- Fills the gap between two neighbouring magnets on a servo motor's rotor, so that they cannot creep round the core.
- The gap: 18° wide between radial magnet sides, about 4.6 mm at the bottom. The bottom lies 14.55 mm from the axis, and the magnet edges reach 17.24 mm.
- Along the shaft there are four rings of magnets, each 21 mm long and turned 3.75° from the last, so neighbouring magnets partly block the gap's ends.
- Pushed in from outside, bonded, then wrapped with resin-soaked fibre.
- 6,000 rpm, 125 °C; the filler must carry neither field nor current.
- 96,000 a year.

Sixteen go into each rotor, so the shape should need no more than a saw cut. A plain rectangular strip does the job. Glass-filled PPS is stiff at 125 °C and neither magnetic nor conducting.

- Width 4.5 mm leaves about 0.05 mm a side at the bottom of the gap for adhesive.
- Thickness 2.5 mm puts the outer corners at √(17.05² + 2.25²) = 17.20 mm from the axis, just under the magnet edges. The magnets then take most of the wrap's pull.
- Length 20.5 mm leaves 0.25 mm at each end. A full 21 mm piece would jam between the magnets of the next rings, which stand across its ends.

The gap widens outward between its radial sides. Resin fills those two slivers, and no profile has to be machined.

The model, in OpenSCAD:

```openscad
// Pole filler.

$fn = 96;

SHEET = 0.5;
SHEETS = 168;
STACK_L = SHEET * SHEETS;
MAGNET_ROWS = 4;
MAGNET_L = STACK_L / MAGNET_ROWS;
FILLER_W = 4.5;
FILLER_T = 2.5;
FILLER_PLAY = 0.25;  // at each end: a filler goes in between the magnets of the neighbouring rings
FILLER_L = MAGNET_L - 2 * FILLER_PLAY;

module filler() {
    translate([-FILLER_T / 2, -FILLER_W / 2, 0])
        cube([FILLER_T, FILLER_W, FILLER_L]);
}

filler();
```
